Until the customer fits a pilot valve, the two air ports of an actuator must be kept free of dust and paint. Each port is a G1/8 thread, 9.73 mm in major diameter and 8.8 mm inside the crests, 7.4 mm deep in a 9 mm hole, in a flat face. From the port's axis, the next port is 24 mm to the side and the nearest M5 hole is 16 mm straight up at one port and straight down at the other. The closure is pushed in by hand, stays put in transport, and is pulled out with bare fingers without leaving bits in the thread. It should be easy to notice. 20,000 a year, two to each actuator.

Screwing in 20,000 caps would waste time, so this one pushes in. I mould it in red LDPE, which is soft enough to give way to the thread and tough enough not to shed pieces.

The shank is 8.6 mm across and clears the thread's crests. Six thin ribs, 0.6 mm thick, reach 9.77 mm, and the crests bite into those alone; a solid plug of that size would be hard to push in. The ribs taper away below 2.5 mm depth and guide it into the hole. The shank is 6.5 mm long, so it never reaches the bottom.

It is hollow from the outside, with walls and floor of about 1.4 mm, so it cools evenly and flexes. An 11.2 mm rim covers the thread's mouth. A tab, 6 mm wide and 0.9 mm thick, sticks out 5 mm past the rim and ends 2.8 mm short of the M5 hole. It lies flat on the face, so a fingernail has to lift it first.

CAD program (CadQuery, mm):

```python
"""Port plug."""

import cadquery as cq

PORT_D = 9.728
PLUG_D, PLUG_T, PLUG_L, PLUG_BORE, PLUG_TAB_W, PLUG_TAB_L, PLUG_TAB_T = 11.2, 1.4, 6.5, 6.8, 6, 10.7, 0.9
PLUG_SHANK, PLUG_RIBS, PLUG_RIB_T = 8.6, 6, 0.6  # the shank clears the thread's crests, which bite into the ribs


def revolve_z(points):
    return cq.Workplane("XZ").polyline(points).close().revolve(360, (0, 0), (0, 1))


shank, rib, bore = PLUG_SHANK / 2, PORT_D / 2 + 0.02, PLUG_BORE / 2
plug = (
    cq.Workplane("XY")
    .center(0, -PLUG_TAB_L / 2)
    .slot2D(PLUG_TAB_L, PLUG_TAB_W, 90)
    .extrude(PLUG_TAB_T)
)
plug = plug.union(
    revolve_z([(0, -PLUG_L), (shank - 0.2, -PLUG_L), (shank, 0), (PLUG_D / 2, 0), (PLUG_D / 2, PLUG_TAB_T), (PLUG_D / 2 - 0.8, PLUG_T), (0, PLUG_T)])
)
blade = (
    cq.Workplane("XZ")
    .polyline([(bore, 0), (rib, 0), (rib, -2.5), (bore, -PLUG_L)])
    .close()
    .extrude(PLUG_RIB_T / 2, both=True)
)
for i in range(PLUG_RIBS):
    plug = plug.union(blade.rotate((0, 0, 0), (0, 0, 1), i * 360 / PLUG_RIBS))
plug = plug.cut(
    revolve_z([(0, PLUG_T), (bore, PLUG_T), (bore - 0.5, 0), (bore - 0.7, PLUG_T - PLUG_L), (0, PLUG_T - PLUG_L)])
)

result = plug
```
